Inside a portable charger, each 6 mm² core ends in an M4 ring lug, 1 mm thick. This part carries its 32 A into the power board and lets the lug be unscrewed when a lead is changed. There are six on a board: 180,000 a year.

Datum: the board's top face, at the terminal's centre. The board is 1.6 mm thick and has four plated holes, 2.6 mm across, at (±2.5, ±5.9) mm. Neighbouring terminals stand 15 mm apart in x, and 3 mm of air must remain between poles.

The thread is a bought round nut that is riveted in from below: spigot 5.4 mm across and 1.2 mm long, body 7 mm across and 3.2 mm high. An M4 × 8 screw with a 0.9 mm spring washer holds the lug and must end clear of the board. A cable clamp takes the lead's pull; the joint takes the screw's torque. The sealed box reaches 64 °C.

At 180,000 a year a progressive die is the cheapest way to form this part, so I draw it as one bent strip: an arch 9 mm wide, 13 mm long and 10 mm high. Brass C260 conducts well enough and takes tight bends; tin makes it solder easily.

The strip is 1.2 mm thick, the length of the nut's spigot, so the riveted nut ends flush under the lug. The bends have an inside radius of one thickness, so they don't crack.

Each leg ends in two tags, 2 mm wide. Together the four have 9.6 mm², which is 3.3 A/mm² at 32 A. Standing at the corners of a 5 × 11.8 mm rectangle, they resist the screw's torque with a good lever. They are 3 mm long and pass 1.4 mm through the board for the solder.

With lug and washer, the 8 mm screw ends 3.9 mm above the board (10 + 1.9 - 8). The 9 mm width leaves 6 mm between neighbours.

CAD program (CadQuery, mm):

```python
"""Terminal."""

import cadquery as cq

TERMINAL_W = 9
TERMINAL_L = 13
TERMINAL_H = 10
TERMINAL_T = 1.2
BUSH_HOLE = 5.4
TAG_W = 2
TAG_L = 3
TAG_PITCH = 5
ON = (True, True, False)

base = cq.Workplane("XY", origin=(0, 0, -TAG_L))


def arch(inset):
    return (
        base.box(TERMINAL_W, TERMINAL_L - 2 * inset, TAG_L + TERMINAL_H - inset, centered=ON)
        .edges("|X and >Z")
        .fillet(2 * TERMINAL_T - inset)
    )


gaps = base.pushPoints([(x, 0) for x in (-TAG_PITCH, 0, TAG_PITCH)]).box(
    TAG_PITCH - TAG_W, TERMINAL_L, TAG_L, centered=ON
)

terminal = (
    arch(0)
    .cut(arch(TERMINAL_T))
    .cut(gaps)
    .faces(">Z")
    .workplane(origin=(0, 0, 0))
    .hole(BUSH_HOLE)
)

result = terminal
```
